Between the two bearing pairs of a grinding spindle we need a piece that passes the clamping force from one set of inner rings to the other. It spins with the shaft, at up to 94,000 rpm.

Measured from the rear face of the front pair, the rear pair begins at 53 mm. Touch only the inner rings: up to 18.5 mm in diameter at the front pair and 15.5 mm at the rear. The shaft is 15.005 mm to 5 mm, 14.7 mm to 41 and 15.000 mm to 47.2, then steps down to 12.005 mm from 48 on. The sleeve round it stands still, with a 23 mm bore. Oiled air enters through its wall at 38 mm and has to reach both pairs.

The front bearings carry 36 N from grinding, and imbalance should stay well below that. The collet may run out 0.005 mm at most. One goes into each of 100 spindles a year.

At this speed a small error of centring becomes a real load. The piece weighs 56 g. Its 15.008 mm bore has 0.003 mm of play at the front and 0.008 mm at the rear, so its middle can sit 0.0028 mm off centre and pull with 0.056 x 0.0000028 x 9,844² = 15 N. With 0.02 mm of play it would be 54 N, more than the grinding load. So the bore is ground, and the outside and both faces are then ground on a mandrel. Parallel faces also keep the clamping from bending the shaft. Last, it is balanced.

The outside is 20 mm. That gives a 2.5 mm wall and leaves 1.5 mm to the sleeve, through which the oiled air reaches both pairs. As a free hoop the rim would see 7,850 x 98² = 75 MPa, which 42CrMo4 carries easily.

The ends taper to 18.5 and 15.5 mm, to touch inner rings only. Inside, the bore narrows to 12.5 mm at 49 mm, 1 mm past the shaft's step, so the clamping force goes to the bearings and not to that step.

The model, in FreeCAD:

```python
"""Spacer. Z runs rearward from the shaft's nose; the rear face of the front pair is at Z = 54."""

import FreeCAD as App
import Part
from FreeCAD import Vector

NECK_D = 18.5
FRONT_BORE, FRONT_W, REAR_BORE, FRONT_PAIR, REAR_PAIR = 15, 7, 12, 40, 107  # 71902 and 71901
FRONT_SHOULDER = NECK_D
REAR_SHOULDER = 15.5
SPINDLE_FIT = 0.005
FRONT_JOURNAL = FRONT_BORE + SPINDLE_FIT
SPACER_Z = FRONT_PAIR + 2 * FRONT_W
STEP_DOWN = REAR_PAIR - 5
CLOSE, SPACER_D = 0.003, 20
SPACER = [
    (REAR_SHOULDER, REAR_PAIR),
    (REAR_SHOULDER, REAR_PAIR - 1),
    (SPACER_D, REAR_PAIR - 3),
    (SPACER_D, SPACER_Z + 2),
    (FRONT_SHOULDER, SPACER_Z + 1),
    (FRONT_SHOULDER, SPACER_Z),
]
SPACER_BORE = [
    (FRONT_JOURNAL + CLOSE, SPACER_Z),
    (FRONT_JOURNAL + CLOSE, STEP_DOWN + 1),
    (REAR_BORE + 0.5, STEP_DOWN + 1),
    (REAR_BORE + 0.5, REAR_PAIR),
]


def turned(corners):
    """Revolves what lies between an outline and the axis."""
    ends = [(0, corners[-1][1]), (0, corners[0][1])]
    points = [Vector(d / 2, 0, z) for d, z in corners + ends]
    section = Part.Face(Part.makePolygon(points + points[:1]))
    return section.revolve(Vector(0, 0, 0), Vector(0, 0, 1), 360)


result = turned(SPACER).cut(turned(SPACER_BORE))
Part.show(result)
```
